Four flat coils sit in slots in a 10 mm aluminium plate and give off 160 W together. The plate lies under a precision table, so the heat must leave by water before it rises.

All positions are from the plate's centre, in mm.

- Coils: 150 × 70, centred at (105, 150), (−150, 105), (−105, −150) and (150, −105). Each has its long side toward the centre lines, with the inner edge 115 away.
- Stay clear of three 48 mm holes at (−76, 0), (38, 72) and (38, −72), and of M8 probes with 11 mm heads at (125, 95), (−95, 125), (−125, −95) and (95, −125).
- The pipe goes into a groove in the underside, no more than 7 deep, and is potted.
- Ends at (302, 22) and (302, −22), pointing to +x, for 6 mm push-in unions.
- Strong magnets are close by.
- Water: 2 l/min at 3 bar, warming by less than 2 K.
- Ten a year.

The water warms by 160 W / (0.033 kg/s × 4,180) = 1.2 K, so one pipe can serve all four coils in series and no branch is needed. It is a single 1.5 m length of 316 tube, non-magnetic, with no joint under the potting.

The unions ask for 6 mm outside, which fits a 7 mm groove. With a 1 mm wall the bore is 4 mm, and the water runs at 2.7 m/s.

The pipe follows each coil's inner side, 107.5 mm from the centre lines. That leaves 4.5 mm from tube to coil: close enough to draw the heat, with 4 mm of plate between groove and slot. The 48 mm hole at x = −76 ends at −100, so it clears the groove by 4 mm.

Three of the probes stand where the pipe turns from one coil to the next. There it makes a hairpin round the probe, with its legs 28 mm apart. Every bend has the same 14 mm radius. A 30° jog brings the outlet to its port.

CAD program (OpenSCAD, mm):

```openscad
// Fine pipe. Takes the flat coils' 160 W away under the table: 2 l of water a minute warm by 1.2 K.

$fn = 96;

pipe_end = 302;

d = 6;
wall = 1;
r = 14;
side = 107.5;
lobe = 160;
port = 22;
jog = 30;

// [straight, bend to the left] from inlet to outlet: along the inner side of each flat coil in turn, with a hairpin round three of the probes.
cut = r * tan(jog / 2);
lead = 50;
coil = [[lobe + side - 4 * r, -90], [lobe - side - 2 * r, 180]];
inlet = [[pipe_end - lobe - r, -90], [side - port - 2 * r, 90]];
outlet = [
    [lobe - 2 * r, -90],
    [pipe_end - lead - port / tan(jog) - side - r - cut, -jog],
    [port / sin(jog) - 2 * cut, jog],
    [lead - cut, 0]
];
fine_pipe_runs = concat(inlet, coil, coil, coil, outlet);

// Stations [x, y, heading] at the end of each straight and along each bend.
function stations(runs, from, i = 0) =
    i == len(runs) ? [] :
    let (
        way = from[2],
        angle = runs[i][1],
        x = from[0] + runs[i][0] * cos(way),
        y = from[1] + runs[i][0] * sin(way),
        radius = sign(angle) * r,
        steps = ceil(abs(angle) * $fn / 360),
        step = angle / max(steps, 1),
        bend = [for (k = [0 : steps])
            let (a = way + k * step)
            [x + radius * (sin(a) - sin(way)), y + radius * (cos(way) - cos(a)), a]]
    )
    concat(bend, stations(runs, bend[steps], i + 1));

// Sweeps a ring along the pipe's way.
module along_fine_pipe(d, bore) {
    start = [pipe_end, port, 180];
    path = concat([start], stations(fine_pipe_runs, start));
    n = $fn;
    ring = 2 * n;
    last = (len(path) - 1) * ring;

    // Each station holds n points of the outside, then n of the bore.
    points = [for (p = path, size = [d, bore], j = [0 : n - 1])
        let (a = 360 * j / n, u = size / 2 * cos(a))
        [p[0] - u * sin(p[2]), p[1] + u * cos(p[2]), size / 2 * sin(a)]];

    outside = [for (i = [0 : ring : last - ring], j = [0 : n - 1])
        let (k = (j + 1) % n)
        [i + k, i + j, i + ring + j, i + ring + k]];
    inside = [for (i = [n : ring : last - ring + n], j = [0 : n - 1])
        let (k = (j + 1) % n)
        [i + j, i + k, i + ring + k, i + ring + j]];
    inlet_face = [for (j = [0 : n - 1])
        let (k = (j + 1) % n)
        [j, k, n + k, n + j]];
    outlet_face = [for (j = [0 : n - 1])
        let (k = (j + 1) % n)
        [last + k, last + j, last + n + j, last + n + k]];

    polyhedron(points, concat(outside, inside, inlet_face, outlet_face), convexity = 12);
}

along_fine_pipe(d, d - 2 * wall);
```
